The trailing squeegee of a cleaning robot has a small roller at each end, which stops its rubber blades from being crushed. Design the holder of the left one. Datum: x forward, y left, z up from the floor, squeegee straight.

- Roller: 40 mm across, 15.6 mm wide, its inner face at y 224.2. It turns on an 8 mm shoulder screw with an M6 end, along y at x −197, z 21.5.
- Carrier top at z 49.4, with M5 threads at (−248, 191) and (−230, 214).
- Blades rise to z 48 ahead of the carrier and behind it. Below z 49 a seal and its screws fill the space behind x −210.
- The squeegee swings 10° each way. To clear the drive wheel, stay behind x −184.
- Load: 40 N upward at the roller.
- Wet, with detergent and grit. Quantity: 1,500 a year.

The roller sits ahead of the carrier and below its top, so the holder has to reach forward over the end seal and then drop. I make it from one piece of 3.04 mm stainless 304, laser cut, bent once and passivated.

The flat part lies on the carrier's top, 1.4 mm above the blades, and narrows from the two screws toward the roller. The leg is 22 mm wide, from x −208 to −186, so it passes between the seal's screws and the limit set by the wheel. Its outer face at y 224 is the seat for the screw's shoulder, and leaves the roller 0.2 mm.

The leg ends 9 mm above the floor with 10 mm corners. The hole for the M6 end is 6.2 mm; a nut goes behind.

The flat part is worked hardest at the nearer screw: 40 N × 38 mm on about 47 mm³ gives 32 MPa. That leaves plenty for knocks.

CAD program (CadQuery, mm):

```python
"""Left roller bracket."""

import math
import cadquery as cq

FAR = 400
CLEAR = {3: 3.4, 4: 4.5, 5: 5.5, 6: 6.6, 8: 9}  # ISO 273 clearance holes
PLATE = 3.04
ARC_X = 20
CARRIER_R = 329
CARRIER = 25.4
CARRIER_Z = 24
YOKE_Z = CARRIER_Z + CARRIER
BRACKET_ARCS = (35.5, 40.5)
ROLLER_X = -197
ROLLER_Y = 224
ROLLER_D = 40
ROLLER_Z = ROLLER_D / 2 + 1.5  # the rollers land once the blades have bent; the blades are drawn straight


def centred(length, middle=0):
    return middle - length / 2, middle + length / 2


def on_arc(angle, radius=CARRIER_R):
    """A point of the squeegee's curve, by its angle from straight astern."""
    return ARC_X - radius * math.cos(math.radians(angle)), radius * math.sin(math.radians(angle))


BRACKET_HOLES = [on_arc(angle) for angle in BRACKET_ARCS]

rear, front = centred(22, ROLLER_X)
bracket = (
    cq.Workplane("YZ", origin=(rear, 0, 0))
    .moveTo(ROLLER_Y, 9)
    .lineTo(ROLLER_Y, YOKE_Z - PLATE)
    .tangentArcPoint((ROLLER_Y - 2 * PLATE, YOKE_Z + PLATE), relative=False)
    .lineTo(ROLLER_Y - 12, YOKE_Z + PLATE)
    .lineTo(ROLLER_Y - 12, YOKE_Z)
    .lineTo(ROLLER_Y - 2 * PLATE, YOKE_Z)
    .tangentArcPoint((ROLLER_Y - PLATE, YOKE_Z - PLATE), relative=False)
    .lineTo(ROLLER_Y - PLATE, 9)
    .close()
    .extrude(front - rear)
    .faces("<Z").edges("|Y").fillet(10)
)

yoke_plane = cq.Workplane("XY", origin=(0, 0, YOKE_Z))
plate = (
    yoke_plane
    .polyline([(front, ROLLER_Y - 8), (rear - 8, ROLLER_Y - 8), (-234, 223), (-259, 193), (-247, 180), (front, ROLLER_Y - 22)])
    .close()
    .extrude(PLATE)
)
bracket_holes = yoke_plane.pushPoints(BRACKET_HOLES).circle(CLEAR[5] / 2).extrude(PLATE)
roller_hole = cq.Workplane("XZ").center(ROLLER_X, ROLLER_Z).circle(6.2 / 2).extrude(-FAR)

result = bracket.union(plate).cut(bracket_holes).cut(roller_hole)
```
